Hand-tightened plastic screws in a toy robot lose their grip unless something under them gives. Design that piece. Each robot has five, so 500,000 a year.

Two sit singly between a bracket and a soft panel or band. There the screw leaves 4.4 mm of length for yours. Three are stacked in the head, under a screw head 16 mm across. That stack must keep steady friction while a child turns the head, squeezed by only 0.4 mm in all. It sits on a level seat with a pocket in the middle, 15.5 mm square with 2.5 mm corner radii, and between walls 23 mm apart. The screw is 9 mm in diameter.

The piece must act as a spring, so it is a plain ring of firm TPE. It is moulded between two plates that part at half its thickness, with no slides.

The pocket sets the diameter. Its rounded corners reach about 10 mm from the centre, so a 20 mm ring would lose its seat there. At 22 mm the washer bears all round and still has 0.5 mm to each wall.

It is 4 mm thick, just inside the 4.4 mm that the single screws allow. More thickness means a softer spring: over a stack of three, 0.4 mm is a strain of about 3%, so a small slip of the nut costs little friction.

The hole is 9.5 mm, free on the screw. Every edge is rounded by 0.4 mm and both faces are alike, so a child can't fit it the wrong way up.

CAD program (CadQuery, mm):

```python
"""Washer."""

import cadquery as cq

HOLE = 9.5
LEAD_IN = 0.4
WASHER, WASHER_THICK = 22, 4

result = (
    cq.Workplane("XY")
    .circle(WASHER / 2)
    .circle(HOLE / 2)
    .extrude(WASHER_THICK)
    .faces("<Z or >Z")
    .edges()
    .fillet(LEAD_IN)
)
```
